The deck of a beam carrier needs a top sheet that people can step on and that two of them can lift off for service, at 80 kg or less. It lies on a flat steel deck and rises with it.

Datum: deck centre, x lengthwise.
- Around it stands a fixed rim with a clear opening of 2,226 x 1,476 mm and 63 mm corner chamfers. The sheet must pass it freely.
- Two load strips, 1,400 x 100 mm, are welded to the deck at y = ±684 mm and stand 15 mm high. They carry the beams.
- Six flush pull handles sit at x = -700, 0, 700 and y = ±395 mm. Each needs an opening of 144 x 70 mm and two M8 studs 166 mm apart along x. They hang 23 mm below the sheet, in slots of 194 x 76 mm in the deck. Four more such slots, at x = ±350 and y = ±395 mm, stay empty.

We stock plain sheet only, and the surface should have a tread. One per vehicle, 40 a year.

Weight sets the thickness. A sheet of 2,218 x 1,468 mm in 3 mm S235 weighs about 68 kg, or 71 kg with its handles and 74 kg with its coating as well, so two people can manage it. At 4 mm it would pass 90 kg. The beams rest on the strips, and anything else that stands on the sheet is borne by the deck right under it, except over the four empty slots. There the sheet spans 76 mm. A heel 50 mm square with 1 kN, borne by a strip no wider than itself, stresses it to 170 MPa, below the yield point of 235 MPa.

The outline leaves about 4 mm to the rim all round. Two notches, open to the long edges, fit round the load strips with 2 mm of play. They also keep the sheet in place, so it needs no screws.

With only plain sheet in stock, the tread is a non-slip deck coating with grit, of class R12 to DIN 51130, which is rated on an oily ramp. Engraved lines would not do: two sets, 45 mm apart and 0.5 mm wide, take up only 2% of the surface, so a shoe would stand on smooth painted steel, with no grip to rely on when wet or oily. At about 1 kg/m² the coating adds 3 kg, and the 74 kg stay under the limit of 80. It is about 1 mm thick, so the load strips still stand 11 mm above it. The sheet's edges and the seats of the handles' rims, 185 x 90 mm, are masked, which keeps the play and lets the handles seat flat. The outline, the handle openings and the 9 mm stud holes are cut in one laser job.

CAD program (build123d, mm):

```python
"""Deck cover."""

import math
from functools import cache
from build123d import *

def opposite(points):
    """Points on one half of the vehicle, and the same half a turn further."""
    return [*points, *[(-x, -y) for x, y in points]]


CLEAR = {3: 3.4, 4: 4.5, 5: 5.5, 6: 6.6, 8: 9, 10: 11, 12: 13.5, 16: 17.5, 20: 22}  # ISO 273 clearance holes
LENGTH, WIDTH, CORNER = 2300, 1550, 85
SHEET = 3
DECK_EDGE = 41
LIP_L = 1400
LIP_W = 100
LIP_Y = WIDTH / 2 - DECK_EDGE - LIP_W / 2
HANDLE_X, HANDLE_Y = (-700, 0, 700), 395
HANDLE_CUT_OUT = (144, 70)
HANDLE_STUDS = [(-83, 0), (83, 0)]
HATCH_PLAY = 2


def octagon(length, width, corner):
    x, y = length / 2, width / 2
    return opposite([(x, corner - y), (x, y - corner), (x - corner, y), (corner - x, y)])


def body_outline(inset):
    return octagon(LENGTH - 2 * inset, WIDTH - 2 * inset, CORNER - inset * (2 - math.sqrt(2)))


HANDLES = [(x, y) for y in (HANDLE_Y, -HANDLE_Y) for x in HANDLE_X]


@cache
def make_deck_cover():
    # Sheet of 74 kg, with handles and gritted coating, that lies between the lips and lifts off by its six handles.
    # The coating is its tread, 1 mm thick and not drawn; edges and handle seats are masked
    with BuildPart() as cover:
        with BuildSketch():
            Polygon(*body_outline(DECK_EDGE), align=None)
            with Locations((0, LIP_Y + LIP_W / 2), (0, -LIP_Y - LIP_W / 2)):
                RectangleRounded(LIP_L + 2 * HATCH_PLAY, 2 * (LIP_W + HATCH_PLAY), 3, mode=Mode.SUBTRACT)
            with Locations(*HANDLES):
                RectangleRounded(*HANDLE_CUT_OUT, 3, mode=Mode.SUBTRACT)
                with Locations(*HANDLE_STUDS):
                    Circle(CLEAR[8] / 2, mode=Mode.SUBTRACT)
        extrude(amount=SHEET)
    return cover.part


result = make_deck_cover()
```
